- Inside a cabinet door, this part turns with the handle's spindle and works a three-point latch; 400 a year.
- Datum: spindle axis, x towards the door's free edge, y up. To latch, it turns 90° from x towards y.
- Spindle: 11.9 mm square, 4.46 mm long, then an M10 stud with washer and nut.
- Latched, it must hook behind a fixed lip that spans x = 48 to 69 at y = 0.
- Two upright rods, one up and one down, are pinned to it with 6 mm rivets. Each needs 25 mm of throw and ends on x = 0.
- An M12 security bolt at (−62, 30) advances along the spindle's direction. It must enter this part when latched, and be barred at every other angle.
- A fixed stop has its ends at (12.5, 42) and (42, 12.5), and ends the turn both ways.
- Handle torque about 5 N m, an estimate. Damp outdoor air.

One plate can do all four jobs: hook, drive the rods, stop and interlock. It is laser cut from 4.76 mm 304 stainless, tumbled and passivated, since its edges rub and paint would not last.

- **Tongue:** 25 mm wide and 75 mm long, so it passes the whole 21 mm of the lip.
- **Cranks:** the rivet holes are 25 mm from the axis. A quarter turn therefore throws each rod 25 mm.
- **Interlock:** a lobe carries a 13.5 mm eye, which comes under the M12 bolt only at the end of the turn. Before that, a sector of 76 mm radius lies in the bolt's way. The bolt's far side is at 68.9 + 6 = 74.9 mm, so it is covered completely.
- **Stops:** the straight edges of tongue and lobe lie 12.5 mm from the axis and meet the stop's two ends 90° apart.

The plate is 0.3 mm thicker than the spindle's square is long, so the nut clamps the cam and leaves no rattle.

CAD program (CadQuery, mm):

```python
"""Latch cam."""

import math
import cadquery as cq

CLEAR = {3: 3.4, 4: 4.5, 6: 6.6, 8: 9, 10: 11, 12: 13.5}  # clearance holes
THROW = 25
TONGUE = 75
CAM_W = 25
CAM_T = 4.76
SQUARE = 12
PENTA_AT = (-62, 30)
SECTOR_R, SECTOR_END = 76, 163  # the cam's sector under that bolt


def outline(points, thickness):
    """A closed plate; a third number rounds that corner."""
    plate = cq.Workplane("XY").polyline([p[:2] for p in points]).close().extrude(thickness)
    for x, y, *radius in points:
        if radius:
            corner = cq.selectors.NearestToPointSelector((x, y, thickness / 2))
            plate = plate.edges("|Z").edges(corner).fillet(radius[0])
    return plate


def make_latch_cam():
    """Tongue, two cranks for the rods, and a lobe whose eye comes under the pentahead bolt. Until it does, a sector bars the bolt's way."""
    w, arm, eye_x, eye_y = CAM_W / 2, THROW + 9, PENTA_AT[1], -PENTA_AT[0]
    half = [(w, -TONGUE, 8), (w, -9, 3), (arm, -9, 8), (arm, 9, 8), (w, 9, 3)]
    lobe = [(w, eye_y - w, 2), (eye_x + w, eye_y - w, 12), (eye_x + w, SECTOR_R, 12), (0, SECTOR_R), (0, 9)]

    end = math.radians(SECTOR_END)
    middle = math.radians((90 + SECTOR_END) / 2)
    sector = (
        cq.Workplane("XY")
        .lineTo(0, SECTOR_R)
        .threePointArc(
            (SECTOR_R * math.cos(middle), SECTOR_R * math.sin(middle)),
            (SECTOR_R * math.cos(end), SECTOR_R * math.sin(end)),
        )
        .close()
        .extrude(CAM_T)
        .edges("|Z").edges("<X").fillet(3)
    )
    cam = outline(half + lobe + [(-x, y, r) for x, y, r in half[-2::-1]], CAM_T).union(sector)

    square = cq.Workplane("XY").rect(SQUARE, SQUARE).extrude(CAM_T).edges("|Z").fillet(1)
    rods = cq.Workplane("XY").pushPoints([(-THROW, 0), (THROW, 0)]).circle(6.1 / 2).extrude(CAM_T)
    eye = cq.Workplane("XY").center(eye_x, eye_y).circle(CLEAR[12] / 2).extrude(CAM_T)
    return cam.cut(square).cut(rods).cut(eye)


result = make_latch_cam()
```
